Cover the open trough that guides a welding cable along a robot arm. Origin: the roller frames' middle line at the guide's lower end, x along it, z upward; sizes in mm.

- The trough is 52.5 wide outside and runs from x = 14.5 to 635.5, with its underside at z = -21.5. A roller frame, 52 square, stands at each end.
- Two top rollers belong to the cover, so that they leave with it. Their 3 mm pins lie across at x = 8 and 642, z = 20.5.
- Supports offer M5 threads on both sides at x = 36 and 382, z = 5.7.
- Screw heads of 9.5 diameter stand out from the trough's sides at x = 41 and 386.5, z = -7.6; they stay in place.
- The cover comes off with one hex key while the cable stays connected.
- Spatter and dust; low weight, since the arm carries it. 80 a year.

The cover is a U of 2 mm 5052-H32 sheet, an alloy that folds without cracking at an inside radius of one thickness. A laser cuts the blank, and two bends finish the shape.

It is 650 mm long and 57 mm wide outside. The 53 mm inside leaves 0.25 mm a side over the trough, room for the coats of paint. The walls are 50 mm deep, so they end level with the trough's underside, and 53 mm deep over the last 28 mm at each end.

Four plain 5.5 mm holes take the M5 screws. The trough's own screw heads would block a closed wall, so each wall has two notches, 11 mm wide and open downward, that drop over them. Four screws out, and the cover lifts straight off.

The roller pins are held by the sheet itself. Their holes are reamed in line through both walls after folding, 0.02 mm under size, so the pins stay pressed in.

CAD program (OpenSCAD, mm):

```openscad
// Guide channel.

$fn = 96;
eps = 0.01;

screw_clear = 5.5;  // for M5
dowel_fit = 0.02;  // a dowel's hole is reamed so much under size in one piece, and so much over in the other

guide_lean = 19;
guide_start = 152;  // from the shoulder, along the upper arm
guide_length = 650;
guide_width = 57;
guide_t = 2;
guide_wall = 50;
guide_end = [28, 53];
guide_notch = 11;

clamp_at = [188, 515];

// drops are from the guide's middle, down the fork
trough_screw_drop = 8;
trough_lid_drop = -6;

roller_pin = 3;
roller_at = 20.5;
roller_row = 12;
roller_proud = 4;

half = guide_width / 2;
low = half - guide_end[1];
end = guide_end[0];
guide_floor = half - guide_wall;
pin_x = roller_row - roller_proud;

function unit(v) = v / norm(v);
function xy(c) = [c[0], c[1]];

// The arc that rounds corner p, between its neighbours a and b.
function corner_arc(a, p, b, r) =
    let (u = unit(a - p),
         v = unit(b - p),
         h = acos(u * v) / 2,
         centre = p + unit(u + v) * r / sin(h),
         from = p + u * r / tan(h) - centre,
         start = atan2(from[1], from[0]),
         sweep = sign(cross(p - a, b - p)) * (180 - 2 * h),
         n = ceil($fn * abs(sweep) / 360))
    [for (i = [0 : n]) centre + r * [cos(start + sweep * i / n), sin(start + sweep * i / n)]];

// A flat outline from corners [x, y, radius].
module rounded_outline(corners) {
    n = len(corners);
    polygon([
        for (i = [0 : n - 1])
            let (c = corners[i])
            each c[2] > 0
                ? corner_arc(xy(corners[(i + n - 1) % n]), xy(c), xy(corners[(i + 1) % n]), c[2])
                : [xy(c)]
    ]);
}

// The section of the bent sheet; its bends have an inside radius of one thickness.
module section() {
    inside = half - guide_t;
    rounded_outline([
        [-half, low - eps, 0],
        [-half, half, 2 * guide_t],
        [half, half, 2 * guide_t],
        [half, low - eps, 0],
        [inside, low - eps, 0],
        [inside, inside, guide_t],
        [-inside, inside, guide_t],
        [-inside, low - eps, 0]
    ]);
}

module side() {
    half_side = [[0, half + eps, 0], [0, low, 2], [end, low, 4], [end + 4, guide_floor, 4]];
    rounded_outline(concat(
        half_side,
        [for (i = [3 : -1 : 0]) [guide_length - half_side[i][0], half_side[i][1], half_side[i][2]]]
    ));
}

// A screw's place on a fork, as [x, z] of the channel.
function on_fork(at, drop) =
    [(at - guide_start) / cos(guide_lean) + drop * sin(guide_lean), -drop * cos(guide_lean)];

// Extrudes a side view across both walls.
module across() {
    rotate([90, 0, 0])
        linear_extrude(2 * guide_width, center = true)
            children();
}

difference() {
    intersection() {
        translate([-eps, 0, 0])
            rotate([90, 0, 90])
                linear_extrude(guide_length + 2 * eps)
                    section();
        across() side();
    }

    for (at = clamp_at) {
        // notches that drop over the heads of the trough's screws
        across()
            translate(on_fork(at, trough_screw_drop))
                hull() {
                    circle(d = guide_notch);
                    translate([0, -guide_width]) circle(d = guide_notch);
                }

        across()
            translate(on_fork(at, trough_lid_drop))
                circle(d = screw_clear);
    }

    // the lid's pins
    for (x = [pin_x, guide_length - pin_x])
        across()
            translate([x, roller_at])
                circle(d = roller_pin - dowel_fit);
}
```
